Between a motor's flat aluminium roof and the terminal box on it, something must keep out dust and water jets at up to about 95 °C. The box's foot is 40 mm square with R4 corners. From its centre, it has an opening 12 mm wide and 30 long for the leads, and two round metal feet of 7.5 mm at 11.5 either side across the width. The feet stand 0.8 mm below the box, must touch the bare roof to earth it, and have M4 screws through them. A slot in the roof, 5 mm wide, runs lengthwise to 16.5 from the centre. 20,000 a year.

The feet settle the fitted gap at 0.8 mm, so I take 1 mm NBR sheet, which is squeezed by 20% however hard the screws are pulled. It is a flat shape, cut on a steel-rule die.

The outline is 39 mm square, half a millimetre inside the box all round, so no rubber gets pinched at the edge. Some will show once the screws are tight: rubber keeps its volume, so the squeeze widens the 4 mm band beside each foot by about 1 mm. The gap at the foot takes 0.2 mm of that and the margin 0.5 mm, and the last 0.3 mm bulges out past the box, which does the seal no harm. The opening repeats the box's 12 x 30 mm. The holes for the feet are 7.9 mm, which leaves 0.2 mm round each, so no rubber is caught under the metal contact as the box is set down.

The screws sit inside the box, so only the outer band has to seal. It is 4 mm wide beside the feet, and 3 mm of it bears on the roof beyond the end of the slot.

CAD program (CadQuery, mm):

```python
"""Pedestal gasket."""

import cadquery as cq

GASKET_T = 1
GASKET_W = 39
WINDOW_W = 12
PEDESTAL_CORNER = 4
PEDESTAL_SLOT_L = 30
PEDESTAL_SLOT_CORNER = 3
PEDESTAL_SCREWS = 23
FOOT_HOLE = 7.9
PEDESTAL_HOLES = [(side * PEDESTAL_SCREWS / 2, 0) for side in (1, -1)]

window = (
    cq.Workplane("XY")
    .rect(WINDOW_W, PEDESTAL_SLOT_L)
    .extrude(GASKET_T)
    .edges("|Z")
    .fillet(PEDESTAL_SLOT_CORNER)
)

gasket = (
    cq.Workplane("XY")
    .rect(GASKET_W, GASKET_W)
    .extrude(GASKET_T)
    .edges("|Z")
    .fillet(PEDESTAL_CORNER)
    .cut(window)
    .faces(">Z")
    .workplane(origin=(0, 0, GASKET_T))
    .pushPoints(PEDESTAL_HOLES)
    .hole(FOOT_HOLE)
)

result = gasket
```
